- Ties the two swinging arms of a film nip so that they move as one, and adds weight to the frame. The operator also tips the frame by it.
- The arms' inner faces are 534 mm apart. Each is 1 mm thick, with a 3.4 mm hole for an M3 x 8 screw on the rod's axis.
- An 18 mm roller turns parallel to it, axes 17.4 mm apart; the film runs on that roller.
- Hand load: 20 N at mid-length.
- Touched with wet hands, wiped with detergent.
- 2,000 a year.

A plain 10 mm bar is enough. With 20 N at the middle of 534 mm, the moment is 2,670 N·mm; divided by a section modulus of 98 mm³ that is 27 MPa, with a sag of about 2 mm. The bar leaves 3.4 mm to the neighbouring roller, and a 10 mm grip is comfortable to push with a finger.

I choose aluminium 6061-T6 from stock bar: it turns and taps cleanly and weighs 0.11 kg. Anodising 10 µm thick protects it from detergent and gives a dry, clean surface.

The ends are faced square to 534 mm, since they set the distance between the arms. Each is tapped M3 to 9 mm. The screw enters 7 mm past the arm, so it clamps before it bottoms. The drill goes 3 mm deeper than the thread to give the tap run-out, and 0.3 mm chamfers break the edges.

The model, in CadQuery:

```python
"""Cross rod."""

import cadquery as cq

BRACKET_X = 267
ROD_D = 10
TAP_DEPTH, DRILL_DEPTH = 9, 12  # M3 in each end of the rod

tapped_hole = (
    cq.Workplane("XZ")
    .polyline([
        (0, BRACKET_X),
        (1.5, BRACKET_X),
        (1.5, BRACKET_X - TAP_DEPTH),
        (1.25, BRACKET_X - TAP_DEPTH),
        (1.25, BRACKET_X - DRILL_DEPTH),
        (0, BRACKET_X - DRILL_DEPTH - 0.75),
    ])
    .close()
    .revolve(360, (0, 0), (0, 1))
)

bar = (
    cq.Workplane("XY")
    .cylinder(2 * BRACKET_X, ROD_D / 2)
    .edges("%CIRCLE")
    .chamfer(0.3)
    .cut(tapped_hole)
    .cut(tapped_hole.mirror("XY"))
)

result = bar
```
